An instrument frame has four props that slide down and are locked by hand tools, so that it can stand on deck or on hard ground. Each prop is a straight 22 × 2 mm titanium tube and runs in two holders on one upright of the frame. Design the holder.

From the upright's axis as datum, the prop's axis is 29.5 mm away and parallel. The upright is 25 mm titanium grade 2 tube. The two holders sit 425 mm apart along it.

The frame weighs 2,450 N in air. On an uneven deck two props may carry it all, so each holder must keep about 610 N from sliding, at any height of the prop. Sand and salt get in. Number needed: 16 a year.

A plain ring with a clamping bolt holds the prop at any height, where a row of pin holes would give only steps. It is turned from titanium grade 2, so that it can be welded to the upright.

The outside is 34 mm. With a 25 mm upright that puts the two surfaces just in touch at 29.5 mm, ready for the weld. The bore is 22.5 mm, loose enough to slide with some grit, with a small lead-in at both ends. At 30 mm long the ring gives the weld some length, and the pair of rings, far apart, keeps the prop straight.

An M6 hole is tapped through one wall at mid-height. The wall is 5.75 mm thick there, nearly six threads. A bolt pressed in with 2,000 N grips at its tip and at the far side of the bore, and at a friction of 0.3 that holds 2 × 0.3 × 2,000 = 1,200 N, twice what is asked.

The model, in CadQuery:

```python
"""Leg sleeve: the ring that holds a prop. Z is the prop's axis, and the ring's lower end lies at z = 0.
The upright's axis, the brief's datum, is parallel to it at x = -20.9, y = 20.9, so the bolt's hole, toward -Y, faces away from the weld."""

import cadquery as cq

DEPTH_LEG_D = 22
SLEEVE_D = 34
SLEEVE_H = 30
LEAD = 0.5  # the lead-in at each end of the bore


def bush(d, bore, length):
    """A ring with a lead-in at each end of its bore."""
    return (
        cq.Workplane("XY")
        .circle(d / 2)
        .circle(bore / 2)
        .extrude(length)
        .edges(cq.selectors.RadiusNthSelector(0))
        .chamfer(LEAD)
    )


# XZ faces -Y, so the bolt's hole runs from the axis out through one wall
bolt_hole = cq.Workplane("XZ", origin=(0, 0, SLEEVE_H / 2)).circle(6 / 2).extrude(SLEEVE_D)

result = bush(SLEEVE_D, DEPTH_LEG_D + 0.5, SLEEVE_H).cut(bolt_hole)
```
